A camera ball hangs under an aircraft between two side arms and pans endlessly. This part is the head that joins the arms to the pan shaft. 30 a year.

Heights count from the ball's centre, radii from the pan axis.

- Above: a shaft flange at height 66 with three M2.5 threads on a 26 mm circle and an 11.9 mm pilot, 1.5 long.
- The flange is toothed. Its pinion, 12 across, turns 27 from the pan axis and reaches down to height 65.7.
- An encoder ring, 72 bore, 84 outside and 2 thick, lies concentric with its underside at 65.
- Around: a fixed collar with a 122 mm bore. Rain and dust should not get past easily.
- Below: the ball, radius 57, with flats 40 to each side.
- Arms 26 wide and 7 thick, up to height 65, inner faces 47 out, M3 screws at height 55, 8 to each side of the arm's middle.
- A 3 mm lead runs from the shaft's bore to an arm.
- Ball and arms weigh 0.6 kg: 59 N at 10 g. Pan torque peaks at 0.6 N m.

The head combines a disc, a rim, two arm seats and a centring ring, at loads under 60 N. Sintered PA12 makes all that in one light piece and takes inserts for the arms' screws.

The disc is 3 mm thick with its underside at height 62. That leaves 5 mm over the ball, enough for the flange screws' heads. A boss 34 across rises to the shaft's flange, with a 12.1 mm hole for its pilot. A low ring 71.7 across centres the encoder ring.

The rim hangs down to height 44 and runs 3 mm inside the collar. This long narrow gap keeps out most spray without any friction. At the two arms the rim alone would fail: each pocket cuts it away over 26.4 mm, and the arm's outer face, 54 out, would leave a gap of 7 mm that lets rain past. So a hoop stands on the rim and runs on over both arms, from radius 52 to 58 and up to height 67, level with the encoder ring's top. It keeps the gap at 3 mm all round, though over the arms for only 1.8 mm of height. It clears the arms' tops by 0.2 mm, and they slide in under it from below.

Each arm sits in a pocket 26.4 wide. Two M3 screws clamp it, and the pocket's sides stop it if it slips. A slot 4 mm wide down the middle of each seat lets the lead through to the arm.

CAD program (CadQuery, mm):

```python
"""Crown."""

import cadquery as cq

WELL_R = 61
ARM_IN = 47
ARM_HALF = 13
CROWN_Z = (44, 62, 65)
ARM_SCREW = (8, 55)
FLANGE_PCD = 26
THREE = (30, 150, 270)
PAN_WHEEL_Z = 66
ENCODER_RING = (72, 84, 2)


def block(x0, x1, y0, y1, z0, z1, at):
    return (
        cq.Workplane(at)
        .workplane(offset=z0)
        .moveTo(x0, y0)
        .rect(x1 - x0, y1 - y0, centered=False)
        .extrude(z1 - z0)
    )


CHEEKS = [cq.Plane((0, 0, 0), (-1, 0, 0), (0, 1, 0)), cq.Plane((0, 0, 0), (1, 0, 0), (0, -1, 0))]  # z outward, y up
PILOT = (6, 1.5)
ARM_SCREW_SPOTS = [(s * ARM_SCREW[0], ARM_SCREW[1]) for s in (1, -1)]


def make_crown():
    """It turns in the collar and carries both arms, which the program calls cheeks."""
    low, under, top = CROWN_Z
    r, pilot, hoop = WELL_R - 3, ENCODER_RING[0] / 2 - 0.15, top + ENCODER_RING[2]  # the hoop closes the rim over the arms
    crown = (
        cq.Workplane("XZ")
        .polyline([
            (0, under), (r - 2, under), (r - 2, low), (r, low), (r, hoop), (r - 6, hoop), (r - 6, top),
            (pilot, top), (pilot, top + 0.7), (pilot - 0.5, top + 1.2), (pilot - 2, top + 1.2), (pilot - 2, top),
            (17, top), (17, PAN_WHEEL_Z), (0, PAN_WHEEL_Z),
        ])
        .close()
        .revolve(360, (0, 0), (0, 1))
    )
    for cheek in CHEEKS:
        screws = cq.Workplane(cheek).workplane(offset=ARM_IN - 7).pushPoints(ARM_SCREW_SPOTS).circle(4 / 2).extrude(7)
        crown = (
            crown
            .union(block(-ARM_HALF - 2, ARM_HALF + 2, low + 5, under + 1, ARM_IN - 9, r - 4, cheek))
            .cut(block(-ARM_HALF - 0.2, ARM_HALF + 0.2, 0, top + 0.2, ARM_IN, 70, cheek))  # up to the hoop
            .cut(block(-2, 2, low, under, 30, 60, cheek))
            .cut(screws)
        )
    base = cq.Workplane("XY", origin=(0, 0, low))
    bore = base.circle(PILOT[0] + 0.05).extrude(70 - low)
    flange_holes = base.polarArray(FLANGE_PCD / 2, THREE[0], 360, len(THREE)).circle(2.9 / 2).extrude(70 - low)
    return crown.cut(bore).cut(flange_holes)


result = make_crown()
```
